Couples a ball nut to the slide that it feeds on a precision grinder.

- Datum: the screw's axis, at the nut flange's rear face; x across, y along the screw, z up.
- Ball nut: body 35.98 mm across and 40 mm long, flange with six M6 screws on a 47 mm circle at 0, 45, 135, 180, 225 and 315 degrees, reaching 10 mm past it.
- Slide: flat underside at z 34, screws M8 at x ±32, y 9 and 31, reaching 13 mm below it.
- Stops: fixed pads from x 32 to 56 and z −26 to 4 must catch this part at both ends of travel.
- Two inductive sensors at z −5 have their faces at x −43.5 and see steel within 2 mm.
- Floor of the channel: z −29.
- Thrust 3,600 N, peak 10,700 N, which the stops must bear too.
- Light oil. 20 a year.

Besides carrying the nut, this block is the slide's end stop and the sensors' target, so it has to be steel. I mill it from C45 as a plain block of 84 × 40 × 59 mm and blacken it.

The width does two jobs. The left face at x −42 passes the sensors with a 1.5 mm gap, and the right one overlaps the stop pads by 10 mm. Over 29 mm of height that is 290 mm², so the 10,700 N peak presses with 37 MPa.

The bore is 36 mm, 0.02 mm over the nut's body, and as long as the body. Six M6 threads hold the flange.

Thrust acts 34 mm below the slide: at its peak, 364 N·m. The four M8 screws, in rows 22 mm apart, take up to 5.4 kN each. Their threads go 16 mm deep from the top. The underside stays 4 mm over the channel's floor.

The model, in build123d:

```python
"""Nut housing."""

import math
from build123d import *

X, Y, Z = Vector(1, 0, 0), Vector(0, 1, 0), Vector(0, 0, 1)
ADD, CUT = Mode.ADD, Mode.SUBTRACT
STANDING = (Align.CENTER, Align.CENTER, Align.MIN)
PITCH = {3: 0.5, 4: 0.7, 5: 0.8, 6: 1, 8: 1.25, 10: 1.5, 12: 1.75, 16: 2}
CLEARANCE = {3: 3.4, 4: 4.5, 5: 5.5, 6: 6.6, 8: 9, 10: 11, 12: 13.5}
COUNTERBORE = {3: 6.5, 4: 8, 5: 10, 6: 11, 8: 15, 10: 18, 12: 20}
CAP_HEAD = {3: (5.5, 2.5), 4: (7, 3), 5: (8.5, 4), 6: (10, 5), 8: (13, 6), 10: (16, 8), 12: (18, 10)}  # across, key
BUTTON_HEAD = {3: (5.7, 1.65, 2), 4: (7.6, 2.2, 2.5), 5: (9.5, 2.75, 3), 6: (10.5, 3.3, 4)}  # across, high, key
HEXAGON = {6: (10, 4, 5.2), 8: (13, 5.3, 6.8), 10: (16, 6.4, 8.4), 12: (18, 7.5, 10.8)}  # flats, head, nut
CAP = "ISO4762"
BUTTON = "ISO7380"
HEX = "ISO4017"


def facing(at, way, across=None):
    """A place whose z points along way, and whose x points along across."""
    way = Vector(way)
    return Plane(at, x_dir=across or (Y * way.X if abs(way.X) > 0.99 else X), z_dir=way).location


def grid(xs, ys, zs):
    """Every point with one of these x, y and z."""
    xs, ys, zs = [v if isinstance(v, (tuple, list, range)) else [v] for v in (xs, ys, zs)]
    return [(x, y, z) for x in xs for y in ys for z in zs]


def both(half, middle=0):
    return (middle - half, middle + half)


def polar(radius, angle, centre=(0, 0)):
    return (centre[0] + radius * math.cos(math.radians(angle)), centre[1] + radius * math.sin(math.radians(angle)))


class Screws:
    """Like screws of one joint: places under their heads, the way the heads look, and the grip down to the tapped face."""

    def __init__(self, kind, d, length, way, grip, places):
        self.kind, self.d, self.length, self.way, self.grip, self.places = kind, d, length, way, grip, places
        self.standard = f"{kind} M{d}x{length}"

    def seats(self, frame=Location(), down=0):
        return [frame * facing(at, self.way) * Pos(0, 0, -down) for at in self.places]

    def clear(self, frame=Location(), sunk=0):
        """Drills the clearance holes, with counterbores if the heads are sunk."""
        r, wide = CLEARANCE[self.d] / 2, COUNTERBORE[self.d] / 2
        top = [(0, r), (0, wide), (sunk, wide), (sunk, 0)] if sunk else [(0, r), (0, 0)]
        sink([(-self.grip, 0), (-self.grip, r), *top], self.seats(frame))

    def tap(self, frame=Location(), through=0):
        add(self.tapped(frame, through), mode=CUT)

    def tapped(self, frame, through=0):
        """The tapped holes, through a wall, or blind: two pitches past the tip, and drilled two more."""
        r, pitch = self.d / 2, PITCH[self.d]
        deep = through or math.ceil(self.length - self.grip + 2 * pitch)
        core = [(-deep, 0)] if through else [(-deep, r - pitch / 2), (-deep - 2 * pitch, r - pitch / 2), (-deep - 2 * pitch, 0)]
        return holes([(0, 0), (0, r), (-deep, r), *core], self.seats(frame, self.grip))

    def piece(self):
        return make_screw(self.kind, self.d, self.length)

    def copies(self, *frames):
        return copies(self.piece(), [seat for frame in frames for seat in self.seats(frame)])


BRIDGE_FLOOR = 12
SLIDE_Z = (74, 105)
FEED_AXIS = Pos(0, 0, BRIDGE_FLOOR + 28)
NUT_Y = (225, 265)
BALL_NUT_SCREWS = Screws(CAP, 6, 20, -Y, 10, [(u, NUT_Y[0] - 10, w) for u, w in [polar(23.5, angle) for angle in (0, 45, 135, 180, 225, 315)]])
NUT_HOUSING_HALF = 42
NUT_HOUSING_SCREWS = Screws(CAP, 8, 35, Z, 22, grid(both(32), both(11, sum(NUT_Y) / 2), SLIDE_Z[0] + 22))


def copies(piece, places, frame=Location()):
    return [frame * place * piece for place in places]


def outline(points):
    """A sketch through the corners (u, v) or (u, v, radius)."""
    area = sum(a[0] * b[1] - b[0] * a[1] for a, b in zip(points, [*points[1:], points[0]]))
    with BuildSketch() as sketch:
        Polygon(*[p[:2] for p in (points if area > 0 else points[::-1])], align=None)
        for u, v, *radius in points:
            if radius and radius[0]:
                fillet(sketch.vertices().sort_by_distance((u, v, 0))[0], radius[0])
    return sketch.sketch


def prism(shape, axis, span, mode=ADD):
    """Extrudes corners or a sketch over a span of an axis; (u, v) are (y, z) on X, (x, z) on Y and (x, y) on Z."""
    plane = Plane.YZ if axis is X else Plane.XZ if axis is Y else Plane.XY
    sketch = outline(shape) if isinstance(shape, list) else shape
    extrude(Pos(axis * min(span)) * plane.location * sketch, amount=abs(span[1] - span[0]), dir=axis, mode=mode)


def block(xs, ys, zs, mode=ADD, r=0, axis=Z):
    """A block between these limits; its edges along the axis have radius r."""
    us, vs, span = (ys, zs, xs) if axis is X else (xs, zs, ys) if axis is Y else (xs, ys, zs)
    prism(oblong(us, vs, r), axis, span, mode)


def oblong(us, vs, r=0):
    return [(us[0], vs[0], r), (us[1], vs[0], r), (us[1], vs[1], r), (us[0], vs[1], r)]


def boss(d, places, way, length, mode=ADD):
    """Cylinders from a point, or from each of a list, along a way."""
    with Locations(*[Plane(at, z_dir=way).location for at in (places if isinstance(places, list) else [places])]):
        Cylinder(d / 2, length, align=STANDING, mode=mode)


def bore(d, places, way, depth):
    boss(d, places, way, depth, CUT)


def turn(profile, axis=Z, mode=ADD, at=(0, 0, 0)):
    """Revolves the corners (place along the axis, radius[, fillet]) about the axis through at."""
    plane = Plane(at, x_dir=axis, z_dir=Y if axis is Z else Z)
    revolve(plane.location * outline(profile), Axis(at, axis), mode=mode)


def holes(profile, places):
    with BuildPart() as hole:
        turn(profile)
    return copies(hole.part, places)


def sink(profile, places):
    """Cuts a stepped hole at each place."""
    add(holes(profile, places), mode=CUT)


def hexagon(flats, axis, span, mode=ADD, centre=(0, 0)):
    prism([polar(flats / math.sqrt(3), 60 * k, centre) for k in range(6)], axis, span, mode)


def make_screw(kind, d, length):
    with BuildPart() as screw:
        shank = [(-length, 0), (-length, 0.4 * d), (0.1 * d - length, d / 2), (0, d / 2)]
        if kind == CAP:
            across, key = CAP_HEAD[d]
            turn([*shank, (0, across / 2), (0.9 * d, across / 2), (d, 0.45 * across), (d, 0)])
            hexagon(key, Z, (0.45 * d, d), CUT)
        elif kind == BUTTON:
            across, high, key = BUTTON_HEAD[d]
            turn([*shank, (0, across / 2), (0.15 * high, across / 2), (0.65 * high, 0.39 * across), (high, 0.25 * across), (high, 0)])
            hexagon(key, Z, (0.4 * high, high), CUT)
        else:
            turn([*shank, (0, 0)])
            if kind == HEX:
                hexagon(HEXAGON[d][0], Z, (0, HEXAGON[d][1]))
            else:
                hexagon(d / 2, Z, (-0.4 * d, 0), CUT)
    return screw.part


home = Pos(0, -NUT_Y[0], 0)
with BuildPart() as housing:
    block(both(NUT_HOUSING_HALF), (0, NUT_Y[1] - NUT_Y[0]), (-25, SLIDE_Z[0] - FEED_AXIS.position.Z))
    bore(36, (0, 0, 0), Y, NUT_Y[1] - NUT_Y[0])
    BALL_NUT_SCREWS.tap(home)
    NUT_HOUSING_SCREWS.tap(home * FEED_AXIS.inverse())

result = housing.part
```
